- Small gear on a servo motor, driving the base axis of a robot arm.
- Mates with a gear of 83 teeth, module 2, 20° pressure angle, at 105 mm centres. That gear's teeth lie 39 to 55 mm from the motor's mounting face.
- Motor shaft: 22 mm diameter, from a shoulder 8 mm off the mounting face to its end at 55 mm. It has a key 6 mm wide, standing 2.5 mm proud, and an M8 thread in its end.
- It turns in a bore of 54 mm.
- Peak torque 12.5 N m in both directions, at up to about 3,000 rpm, in grease.
- Play in the mesh shows at the robot's tool, so the teeth must run true to the shaft.
- 400 a year.

Centres of 105 mm at module 2 make 105 teeth in all, so this gear has 22. Its tip diameter of 48 mm leaves 3 mm to the bore round it.

The tooth force is 12.5 N m / 0.022 m = 568 N, a bending stress of roughly 55 MPa. Quenched and tempered 42CrMo4 carries that without case hardening, so nothing distorts after cutting. The bore is ground first and the teeth are hobbed from it last, which keeps them true to the shaft.

The teeth are 18 mm wide and overlap the mating gear by 1 mm at each end. A 36 mm hub, below the 39 mm root diameter so that the hob runs out freely, reaches back to the shaft's shoulder. The whole is 48 mm long and stands 1 mm past the shaft's end, so a screw and washer clamp the pinion and not the shaft. The broached keyway leaves 4.2 mm of hub over it.

The model, in CadQuery:

```python
"""Pinion. Its toothed end lies on z = 0, 56 mm from the motor's mounting face, and z runs back toward the motor."""

import math
import cadquery as cq

LEAD = 0.5
SHAFT, KEY, KEY_OUT = 22, 6, 2.5  # 2 kW
MODULE = 2
PINION_TEETH = 22
BACKLASH = 0.04
PINION_W = 18
PINION_L = 48
HUB = 36
KEY_PLAY = 0.3


def polar(r, angle):
    return r * math.cos(math.radians(angle)), r * math.sin(math.radians(angle))


def spur_outline(teeth):
    """Involute teeth of 20 degrees, one of them on x."""
    pitch, angle = MODULE * teeth / 2, math.radians(20)
    base, root, tip = pitch * math.cos(angle), pitch - 1.25 * MODULE, pitch + MODULE
    middle = (base + tip) / 2

    def half(r):
        at = math.acos(base / r)
        return math.degrees((math.pi * MODULE / 2 - BACKLASH) / (2 * pitch) + math.tan(angle) - angle - math.tan(at) + at)

    gear = cq.Workplane("XY").workplane(offset=-1)
    for k in range(teeth):
        mid = 360 * k / teeth
        foot = polar(root, mid - half(base))
        gear = gear.lineTo(*foot) if k else gear.moveTo(*foot)
        gear = (
            gear.lineTo(*polar(base, mid - half(base)))
            .threePointArc(polar(middle, mid - half(middle)), polar(tip, mid - half(tip)))
            .lineTo(*polar(tip, mid + half(tip)))
            .threePointArc(polar(middle, mid + half(middle)), polar(base, mid + half(base)))
            .lineTo(*polar(root, mid + half(base)))
        )
    return gear.close()


tip_r = MODULE * (PINION_TEETH + 2) / 2
hub_r = HUB / 2
bore_r = SHAFT / 2

blank = (
    cq.Workplane("XZ")
    .polyline([
        (bore_r + LEAD, 0),
        (tip_r - LEAD, 0),
        (tip_r, LEAD),
        (tip_r, PINION_W - LEAD),
        (tip_r - LEAD, PINION_W),
        (hub_r, PINION_W),
        (hub_r, PINION_L - LEAD),
        (hub_r - LEAD, PINION_L),
        (bore_r + LEAD, PINION_L),
        (bore_r, PINION_L - LEAD),
        (bore_r, LEAD),
    ])
    .close()
    .revolve(360, (0, 0, 0), (0, 1, 0))
)

keyway = cq.Workplane("XY").box(bore_r + KEY_OUT + KEY_PLAY, KEY, PINION_L, centered=(False, True, False))

result = blank.intersect(spur_outline(PINION_TEETH).extrude(PINION_L + 2)).cut(keyway)
```
